A bench heater needs a lid over its top and sides that leaves the heated blocks open to the user. Sizes in mm from the chassis floor's underside, below the middle of the well; y to the rear, z up.

- Chassis: 206 wide at its flanges, with M4 threads in both sides at y −115 and 95, z 13. Its side profile runs through (−160.5, 0), (−178.5, 24.5), (−149.5, 74.7) and (129, 74.7). The sloped front is the control panel and stays open, as does the rear.
- Blocks: a set 148 × 190, tops at z 78, to lie level with the lid within 1.
- Well wall: 151.5 × 194 inside, rim at z 73.1. Drips must fall inside it. A 4 thick gasket under the lid is to be squeezed by about a third.
- Room: 240 wide, 350 deep.
- Mains: 120 V wiring runs under the lid, so the lid must be earthed to the chassis.
- Wiped with 70% ethanol; 1,500 a year.

An inverted U does the job with two bends and no tooling: DC01 steel, laser-cut, folded and powder-coated.

The gasket puts the underside at z 75.7 and the blocks put the top at 78, so the sheet is 2.28 mm thick. The outside width of 211 mm leaves 206.4 inside, or 0.2 mm a side over the flanges.

The opening is 149.5 × 192 mm. It clears the block set by 1.5 and 2 mm in all, and overhangs the well wall by 1 mm all round, so drips land in the well and no block catches on the wall as it is lowered.

The sides run forward to a nose rounded to R2 and stand about 5 to 8 mm proud of the panel. Their slope starts just below the bend, on flat metal. Four 4.5 mm holes take the M4 screws. Powder insulates, so a toothed washer under each screw head cuts through it to the steel and earths the lid to the chassis.

CAD program (OpenSCAD, mm):

```openscad
// Cover. z = 0 is the bench under the feet, 8 below the chassis floor's underside.

$fn = 96;

WIDTH = 211;
HEIGHT = 86;
FOOT_H = 8;
COVER_T = 2.28;
COVER_R = 1.5;
COVER_FRONT = -155;
COVER_REAR = 130;
COVER_CHIN = -167;
NOSE = [-185, 38];
NOSE_R = 2;
COVER_SCREW_Y = [-115, 95];
COVER_SCREW_Z = 21;
CEILING = HEIGHT - COVER_T;
BAY_W = 149.5;
BAY_L = 192;
BAY_R = 1;
CLEAR_4 = 4.5;

eps = 0.01;
shoulder = CEILING - COVER_R;

// Upright outline from the given bottom, with its two top corners rounded.
module arch(width, bottom, top, radius) {
    hull() {
        for (x = [-1, 1])
            translate([x * (width / 2 - radius), top - radius])
                circle(radius);
        translate([-width / 2, bottom])
            square([width, top - radius - bottom]);
    }
}

// Section of the bent sheet; it runs past the foot, where the side outline trims it.
module folded() {
    difference() {
        arch(WIDTH, 0, HEIGHT, COVER_R + COVER_T);
        arch(WIDTH - 2 * COVER_T, -1, CEILING, COVER_R);
    }
}

// Side outline; its top lies above the sheet, so only the lower corners are rounded.
module side() {
    top = HEIGHT + 2 * NOSE_R;
    difference() {
        offset(r = NOSE_R)
            offset(delta = -NOSE_R)
                polygon([
                    [COVER_REAR, FOOT_H],
                    [COVER_REAR, top],
                    [COVER_FRONT, top],
                    [COVER_FRONT, shoulder],
                    NOSE,
                    [COVER_CHIN, FOOT_H]
                ]);
        for (y = COVER_SCREW_Y)
            translate([y, COVER_SCREW_Z])
                circle(d = CLEAR_4);
    }
}

module cover() {
    difference() {
        intersection() {
            rotate([90, 0, 0])
                linear_extrude(height = -2 * NOSE[0], center = true)
                    folded();
            rotate([90, 0, 90])
                linear_extrude(height = 2 * WIDTH, center = true)
                    side();
        }
        translate([0, 0, CEILING - eps])
            linear_extrude(height = COVER_T + 2 * eps)
                offset(r = BAY_R)
                    square([BAY_W - 2 * BAY_R, BAY_L - 2 * BAY_R], center = true);
    }
}

cover();
```
